Please design the adjusting needle that throttles exhaust air in a cylinder's speed control, set by screwdriver from above.

It works inside a hollow stem. Z = 0 is the edge of the 4 mm seat it shuts; Z runs up. Air leaves sideways through 2.5 mm holes centred at Z 1.75. Above them the stem has:
- an M6 × 0.5 thread from Z 3.25 to 10.2
- a smooth bore of 6.5 mm from Z 10.45 to 16.65, for a 5 × 1 O-ring
- a cap fitted afterwards, its underside at Z 17.25, 1 mm thick, with a 5.2 mm hole

From shut to fully open should take seven turns, with the seat then almost clear. The needle must not come out under pressure, even if someone keeps turning. Proof pressure is 15 bar. Water may get in through the cap's hole. We need 6,000 a year.

Seven turns of 0.5 mm pitch lift the needle 3.5 mm. The cone is matched to that: it is 4 mm wide at the seat and 1.2 mm at its tip, 3.5 mm below. Fully open it leaves 12.57 − 1.13 = 11.4 mm², and the area grows gradually on the way.

The thread runs from Z 4.9 to 9.8. At full lift 1.8 mm of it still engages, over three pitches. Air pushes on the 6.5 mm bore with only 33 mm² × 1.5 MPa = 50 N.

A 6.4 mm collar above the thread carries the O-ring in a 5 mm groove, squeezed by a quarter, in the smooth bore. The collar's top reaches Z 17.2 when open, just under the cap. It cannot pass the 5.2 mm hole, so the needle stays in. The 5 mm head can, and has a 0.8 mm slot.

Free-cutting brass suits such a small turned part with a fine thread; nickel plating protects it from water.

The part in build123d (millimetres):

```python
"""Flow needle."""

from build123d import *

SMALL_EDGE = 0.3
FINE_EDGE = 0.15
SLOT_W, SLOT_DEPTH = 0.8, 1.2
FLOW_THREAD = (6, 0.5)
FLOW_TIP = (1.2, -3.5)
FLOW_SHANK = (4.4, 0.5)
FLOW_SCREW = (4.9, 9.8)
FLOW_RELIEF_D = 5.2
FLOW_COLLAR = (6.4, 10.9, 13.7)  # carries the O-ring, and stops under the cap
FLOW_GROOVE = (5, 11.6, 12.9)
FLOW_HEAD = (5, 17)
HANGING = (Align.CENTER, Align.CENTER, Align.MAX)


def half_section(points, plane=Plane.XZ):
    """Half section of a round piece, from (diameter, height) points."""
    with BuildSketch(plane) as section:
        Polygon(*[(d / 2, z) for d, z in points], align=None)
    return section.sketch


def groove(outer, sizes):
    """Half section of a groove (diameter, from, to) that opens toward the diameter outer."""
    d, start, end = sizes
    return half_section([(d, start), (outer, start), (outer, end), (d, end)])


def needle_outline(tip, shank, thread_d, screw, collar, head):
    """From the tip over the thread to the collar and the slotted head."""
    d, start, end = collar
    return [tip, shank, (shank[0], screw[0] - (thread_d - shank[0]) / 2), (thread_d, screw[0]),
            (thread_d, start + FINE_EDGE - (d - thread_d) / 2), (d, start + FINE_EDGE), (d, end - FINE_EDGE), (d - 2 * FINE_EDGE, end),
            (head[0], end), (head[0], head[1] - SMALL_EDGE), (head[0] - 2 * SMALL_EDGE, head[1])]


FLOW_NEEDLE = needle_outline(FLOW_TIP, FLOW_SHANK, FLOW_THREAD[0], FLOW_SCREW, FLOW_COLLAR, FLOW_HEAD)
FLOW_RELIEF = (FLOW_RELIEF_D, FLOW_SCREW[1], FLOW_COLLAR[1])
outline = FLOW_NEEDLE
relief = FLOW_RELIEF
ring_groove = FLOW_GROOVE

top = outline[-1][1]
across = max(d for d, z in outline)
with BuildPart() as part:
    revolve(half_section([(0, outline[0][1]), *outline, (0, top)]))
    for sizes in (relief, ring_groove):
        revolve(groove(across, sizes), mode=Mode.SUBTRACT)
    with Locations((0, 0, top)):
        Box(across, SLOT_W, SLOT_DEPTH, align=HANGING, mode=Mode.SUBTRACT)

result = part.part
```
